- Four toothed belts in a robot arm are each tensioned by a roller inside the loop. This part carries that roller and sets its position; 12,000 are needed a year.
- It stands on a flat seat, at least 18 mm across, round an M6 thread.
- The roller turns on a 63004 bearing, 20x42x16, whose inner ring must start 10 mm above the seat. The outer ring and roller must run free.
- The roller's axis must be able to shift at least 8 mm across the belt.
- Setting is done from the free end with the belt on, and must then stay put. On two of the four, the tools come through an 18 mm hole in line with the M6 thread.
- Belt force on the roller: up to about 400 N.
- Dry, in a closed housing.

Turning a journal about an off-centre screw gives the shift with one piece and no slide. The screw hole lies 5 mm off the journal's axis, so half a turn moves the roller 10 mm, against the 8 mm asked.

A second hole, 3 mm wide and 2 mm off on the other side, takes a tubular key with one pin. The fitter holds the tension with the key while tightening the screw through it. On the two tensioners behind an 18 mm hole, the key has only 9 mm round the screw's axis. A key hole 5 mm off the journal's axis, like the screw's, would lie 10 mm from the screw's axis, out of reach. This one lies 7 mm from it and spans 5.5 to 8.5 mm, so the key fits round the 10 mm screw head and through the access hole. The belt tries to turn the part with at most 400 N x 5 mm = 2 Nm. A screw clamped to 8 kN holds about 0.12 x 8,000 x 0.006 = 6 Nm.

The foot is 26 mm across and 10 mm high. It sets the roller's height and touches only the inner ring.

Only 1.7 mm of wall is left between screw hole and journal, so the part is made of 42CrMo4. It is turned from bar, drilled in a jig, and ground on the journal.

The model, in CadQuery:

```python
"""Tension eccentric."""

import cadquery as cq

PRESS = 0.01
LEAD_IN = 0.5
TENSIONER_THROW = 5
TENSIONER_KEY = (7, 3)  # The key hole's distance from the screw's axis, and its diameter; it clears the screw's head and an 18 mm access hole
TENSIONER_FOOT = (26, 10)
ROLLER_BEARING = (20, 42, 16)

TENSIONER_H = TENSIONER_FOOT[1] + ROLLER_BEARING[2] - 1
TENSIONER_HOLES = ((TENSIONER_THROW, 6.6), (TENSIONER_THROW - TENSIONER_KEY[0], TENSIONER_KEY[1]))  # For the screw and for a tubular key's pin

(foot, shoulder), r = TENSIONER_FOOT, (ROLLER_BEARING[0] + PRESS) / 2
part = (
    cq.Workplane("XY")
    .circle(foot / 2)
    .extrude(shoulder)
    .faces(">Z")
    .workplane()
    .circle(r)
    .extrude(TENSIONER_H - shoulder)
    .faces(">Z")
    .edges()
    .chamfer(LEAD_IN)
)
for x, d in TENSIONER_HOLES:
    part = part.faces(">Z").workplane(origin=(0, 0, 0)).pushPoints([(x, 0)]).hole(d)

result = part
```
